Design the end wall of a crane trolley's wheel box, at the corners that carry a distance sensor. It stands between two side plates with inner faces 185 mm apart and fills the 328 mm from their lower edge to the deck. Its outer face lies 7.5 mm back from the side plates' ends.

Datums are the inner side plate's face and that lower edge. The wall holds:
- a rubber buffer, 100 mm across with an M12 stud, at 145 mm across and 130 mm up;
- a safety claw 50 mm wide, held by two M16 bolts at 35 mm across, 40 and 100 mm up;
- a laser sensor with an M30 × 1.5 body and a hexagon 36 mm across its flats, looking outward under the buffer.

Running into a stop puts about 7 kN on the buffer. The end is outdoors, and nuts behind the wall would be hard to reach. 80 a year.

With no good access from behind, everything should screw into the wall itself. That sets the thickness: 15 mm of S355 gives the M16 bolts nearly a full diameter of thread and the sensor ten turns of its fine pitch. The buffer's 7 kN is light work for such a plate.

The blank is 185 × 328 mm, laser-cut and welded to the side plates and the deck, so it also stiffens the wheel box. The buffer and claw threads lie where their parts ask. Screwed straight onto the wall, the buffer could not seat: its rim reaches 195 mm across, 10 mm over the outer side plate, whose end stands 7.5 mm proud of the wall. So it stands on a loose steel disc, 60 mm across and 10 mm thick with a 13.5 mm hole, which holds the rim 2.5 mm clear of that end. I ask the trolley's designer for such a disc at all four buffers, so that both at an end strike together, and for studs 25 mm long, which pass the disc and fill the wall's thread. Each buffer then reaches 10 mm further out, so the stopping distances set for the sensors grow by 10 mm toward an end stop and by 20 mm toward the other trolley.

I put the sensor at 145 mm across and 35 mm up, straight below the buffer. The buffer's rim ends 80 mm up and the sensor's hexagon reaches 56 mm at most, so a squeezed buffer has room to bulge. From the M30 hole to the lower edge 20 mm of plate remains. The holes are drilled and tapped in a jig, which keeps the sensor square to the wall and aimed along the rail.

CAD program (FreeCAD, mm):

```python
"""Sensor bulkhead. The origin is the plate's middle, 92.5 from the inner side plate's face and 164 over the lower edge; X runs across, Y up and Z outward."""

import FreeCAD as App
import Part
from FreeCAD import Vector

EDGE_BREAK = 0.3  # on plate edges that stay open to the hand
GAUGE = 1600
DECK_Z = 8900
DECK_T = 12
SIDE_T, SIDE_BOTTOM, SIDE_OUT, SIDE_IN = 15, 8560, 60, 125  # side plates: from the rail's middle to their inner faces
SIDE_H, SIDE_GAP = DECK_Z - DECK_T - SIDE_BOTTOM, SIDE_OUT + SIDE_IN
BUFFER_Z = 8690
BUFFER_Y = 820
BULKHEAD_Y, BULKHEAD_Z = (GAUGE + SIDE_OUT - SIDE_IN) / 2, SIDE_BOTTOM + SIDE_H / 2
SENSOR_D = 30
SENSOR_Z = 8595
CLAW_Y = 710
CLAW_BOLT_Z = (8600, 8660)


def make_plate(w, h, t):
    """A plain rectangular plate, with the outline of both faces chamfered."""
    plate = Part.makeBox(w, h, t, Vector(-w / 2, -h / 2, -t / 2))
    outline = [e for e in plate.Edges if abs(abs(e.CenterOfMass.z) - t / 2) < 1e-6]
    return plate.makeChamfer(EDGE_BREAK, outline)


def make_inner_bulkhead():
    return make_plate(SIDE_GAP, SIDE_H, SIDE_T)


def make_drill(d, y, z):
    """A cylinder through the wall, at a place given from the track's middle and in height."""
    return Part.makeCylinder(d / 2, SIDE_T + 2, Vector(y - BULKHEAD_Y, z - BULKHEAD_Z, -SIDE_T / 2 - 1))


def make_bulkhead():
    """The wall with its buffer and claw holes, before the sensor's hole is added."""
    plate = make_inner_bulkhead()
    plate = plate.cut(make_drill(12, BUFFER_Y, BUFFER_Z))  # M12 for a buffer, which stands on a loose disc 10 thick to clear the outer side plate's end
    for z in CLAW_BOLT_Z:
        plate = plate.cut(make_drill(16, CLAW_Y, z))  # M16
    return plate


plate = make_bulkhead()
plate = plate.cut(make_drill(SENSOR_D, BUFFER_Y, SENSOR_Z))  # M30 x 1.5

result = plate
Part.show(result)
```
